The back of a mains-powered treatment cart needs a connection panel, 300 a year. Its outer face stands 60 mm behind two 30 mm square posts. From the panel's centre, with x to the left as seen from behind and y up, the posts have M4 threads at x = ±151, y = ±205, out of place by up to half a millimetre after welding.

It carries a removable tray with two 120 mm fans, centred at (0, 115) and (0, −25), whose M4 screws sit at x = ±68, y = 165 and −75; the fans pass through the panel. It also holds a mains inlet (27 × 47 mm body at −55, −165, M3 screws 20 mm either side), sockets M12 at (55, −165) and M16 at (−88, 45), a 19 mm button at (88, 45), an M5 earth screw at (0, −165) and an M6 peg at (−118, 222). Plugs are pulled daily.

The panel has to bridge 60 mm of depth and stay stiff when plugs are pulled, so it is one S235 sheet, 3 mm thick, laser cut and bent into a hat section. The face is 272 mm wide and 490 mm high. Its sides run forward to the posts and turn outward onto their backs.

Mounting holes are 5.5 mm for M4, which leaves 0.75 mm each way for the welded frame. A 123 × 263 mm opening lets both fans through with 1.5 mm to spare at each edge. The 3 mm sheet holds the tray's M4 threads directly, so no loose nuts fall inside during service.

The holes for sockets and button are 0.3 mm over their threads, and the peg gets an 8.7 mm hole for a clinch nut. The panel is powder coated, with the earth point left bare.

CAD program (OpenSCAD, mm):

```openscad
// Rear panel.

$fn = 96;
eps = 0.01;

COVER_WALL = 4;
FIELD_Y = 178;
PEG_Y = 118;
PEG_Z = 737;
CLEAR_3 = 3.4;

DOOR_FRAME_T = 8;
POST = 30;
POST_X = -30;
POST_Y = FIELD_Y - COVER_WALL - DOOR_FRAME_T - POST / 2;
PAD_SOCKET_D = 16;
REMOTE_SOCKET_D = 12;
RELEASE_D = 19;
BACK_EARTH = [0, -165];
FRAME_HOLE = 5.5;
BACK_X = -105;
BACK_Z = 515;
BACK_H = 490;
BACK_T = 3;
BACK_SCREW_ZS = [310, 720];
BACK_HALF = POST_Y - POST / 2 - BACK_T / 2;
BACK_EDGE = POST_Y + POST / 2 - 2;
BACK_LEG = POST_X - POST / 2 - BACK_X;
BACK_PROFILE = [
    [-BACK_EDGE, BACK_LEG - BACK_T / 2],
    [-BACK_HALF, BACK_LEG - BACK_T / 2],
    [-BACK_HALF, BACK_T / 2],
    [BACK_HALF, BACK_T / 2],
    [BACK_HALF, BACK_LEG - BACK_T / 2],
    [BACK_EDGE, BACK_LEG - BACK_T / 2]
];
PAD_AT = [-88, 45];
RELEASE_AT = [88, 45];
FAN = 120;
FAN_YS = [115, -25];
INLET_AT = [-55, -165];  // IEC 60320 C14
INLET_HOLE = [27.5, 47.5];
INLET_SCREW = 20;
REMOTE_AT = [55, -165];
PEG_AT = [-PEG_Y, PEG_Z - BACK_Z];
CLINCH_D = 8.7;
TRAY_Y = (FAN_YS[0] + FAN_YS[1]) / 2;
TRAY_W = 148;
TRAY_WAY = [FAN + 3, FAN_YS[0] - FAN_YS[1] + FAN + 3];

function unit(v) = v / norm(v);
function left(v) = [-v[1], v[0]] / norm(v);

// One right-angled bend at b, between a and c, at a distance s to the left of the centre line.
function bend(a, b, c, r, s) =
    let (
        u = unit(a - b),
        v = unit(c - b),
        centre = b + r * (u + v),
        radius = r - s * sign(cross(b - a, c - b))
    )
    [for (i = [0 : $fn / 4])
        let (angle = i * 360 / $fn)
        centre - radius * (v * cos(angle) + u * sin(angle))];

// The line at a distance s to the left of the centre line.
function side(p, r, s) =
    let (n = len(p) - 1)
    concat(
        [p[0] + s * left(p[1] - p[0])],
        [for (i = [1 : n - 1]) each bend(p[i - 1], p[i], p[i + 1], r, s)],
        [p[n] + s * left(p[n] - p[n - 1])]
    );

function reversed(p) = [for (i = [len(p) - 1 : -1 : 0]) p[i]];

// A strip of that centre line in x and z, bent with an inside radius of its thickness.
module bent(profile, t, width) {
    rotate([90, 0, 0])
        linear_extrude(width, center = true)
            polygon(concat(
                side(profile, 1.5 * t, t / 2),
                reversed(side(profile, 1.5 * t, -t / 2))
            ));
}

module rounded_rectangle(size, r) {
    offset(r = r)
        square(size - [2 * r, 2 * r], center = true);
}

module openings() {
    translate([0, TRAY_Y]) {
        rounded_rectangle(TRAY_WAY, 6);
        for (x = [-1, 1] * (TRAY_W / 2 - 6), y = [-FAN, FAN])
            translate([x, y])
                circle(2);
    }
    translate(INLET_AT) {
        rounded_rectangle(INLET_HOLE, 1);
        for (x = [-INLET_SCREW, INLET_SCREW])
            translate([x, 0])
                circle(d = CLEAR_3);
    }
    for (socket = [[REMOTE_AT, REMOTE_SOCKET_D], [PAD_AT, PAD_SOCKET_D], [RELEASE_AT, RELEASE_D]])
        translate(socket[0])
            circle(socket[1] / 2 + 0.15);
    translate(BACK_EARTH)
        circle(2.5);
    translate(PEG_AT)
        circle(d = CLINCH_D);
}

difference() {
    bent(BACK_PROFILE, BACK_T, BACK_H);

    for (x = [-POST_Y, POST_Y], z = BACK_SCREW_ZS)
        translate([x, z - BACK_Z, BACK_LEG - BACK_T - eps])
            cylinder(d = FRAME_HOLE, h = BACK_T + 2 * eps);

    translate([0, 0, -eps])
        linear_extrude(BACK_T + 2 * eps)
            openings();
}
```
